- Guides two battery packs that slide into a drone from left and right and meet near the middle. One rail runs under both.
- Datum: the deck's top face, at the middle plane; y points sideways.
- The deck has 3.4 mm holes at y = ±25 and ±74 mm. Tapping screws 2.9 x 9.5 come up through its 1.5 mm sheet.
- Each pack has a groove underneath. At y = 80 mm it is 10.2 mm wide at the front rail and 10.8 mm at the rear one, and its roof is 15 mm above the deck. Each side and the roof open by 0.6 degrees toward the middle.
- The groove is closed at y = 80 mm. A pack that is home stops there.
- Load: 140 N down on each rail in a full-power climb with nothing on the hook, and the knock of a pack pushed home.
- Grit and rain on hands and packs. 200 a year.

The grooves taper, so a straight bar would touch a pack at one end only. This rail tapers with them: 10 mm wide and 15 mm high at its ends, 11.7 mm and 15.8 mm at the middle. A pack runs loose on the way in and bears along its whole groove once home.

Since packs come from both sides, the rail is symmetrical about the middle. It is 160 mm long, so each end meets the closed end of a groove at 80 mm and is the pack's stop. The side corners of both ends are chamfered 1 mm to find the groove.

The same rail serves front and rear. The narrower groove locates the pack with 0.1 mm a side, and the wider one leaves 0.4 mm for tolerance.

Acetal slides dry on plastic and shrugs off grit. It is milled from bar, since the taper rules out a plain extrusion. Four 2.3 mm pilot holes take the screws, which enter 8 mm.

CAD program (build123d, mm):

```python
"""Lower rail."""

import math
from build123d import *

DOWN = (Align.CENTER, Align.CENTER, Align.MAX)
CUT, KEEP = Mode.SUBTRACT, Mode.INTERSECT
PILOT = 2.3
DRAFT = math.tan(math.radians(0.6))
ARM_Z = 344
FRAME_H = 48
DECK_Z = ARM_Z + FRAME_H / 2
PACK_Z = 441
PACK_H = 122
RAIL_W = 10
RAIL_L = 160
RAIL_GROOVE = 3
RAIL_SCREW_Y = (-74, -25, 25, 74)
RAIL_CHAMFER = 1


def outline(points, plane=Plane.XY):
    """A sketch through (u, v) or (u, v, corner radius)."""
    if sum(a[0] * b[1] - a[1] * b[0] for a, b in zip(points, [*points[1:], points[0]])) < 0:
        points = points[::-1]
    with BuildSketch(plane) as sketch:
        Polygon(*[p[:2] for p in points], align=None)
        for u, v, r in (p for p in points if len(p) > 2):
            fillet(sketch.vertices().sort_by_distance((u, v, 0))[0], r)
    return sketch.sketch


def holes(places, d, depth):
    """Flat-bottomed holes down from each place."""
    with Locations(*places):
        Cylinder(d / 2, depth, align=DOWN, mode=CUT)


def from_below(points, z):
    return [Pos(x, y, z) * Rot(180, 0, 0) for x, y in points]


LOWER_RAIL_H = PACK_Z - PACK_H / 2 + RAIL_GROOVE - DECK_Z
width = RAIL_W
height = LOWER_RAIL_H
pilot = PILOT

end, grow, c = RAIL_L / 2, DRAFT * RAIL_L / 2, RAIL_CHAMFER
side = [(width / 2 - c, -end), (width / 2 + DRAFT * c, c - end), (width / 2 + grow, 0), (width / 2 + DRAFT * c, end - c), (width / 2 - c, end)]
with BuildPart() as part:
    extrude(outline([*side, *[(-x, -y) for x, y in side]]), amount=height + grow)
    extrude(outline([(-end, 0), (end, 0), (end, height), (0, height + grow), (-end, height)], Plane.YZ), amount=width, both=True, mode=KEEP)
    holes(from_below([(0, y) for y in RAIL_SCREW_Y], 0), pilot, height + grow)

result = part.part
```
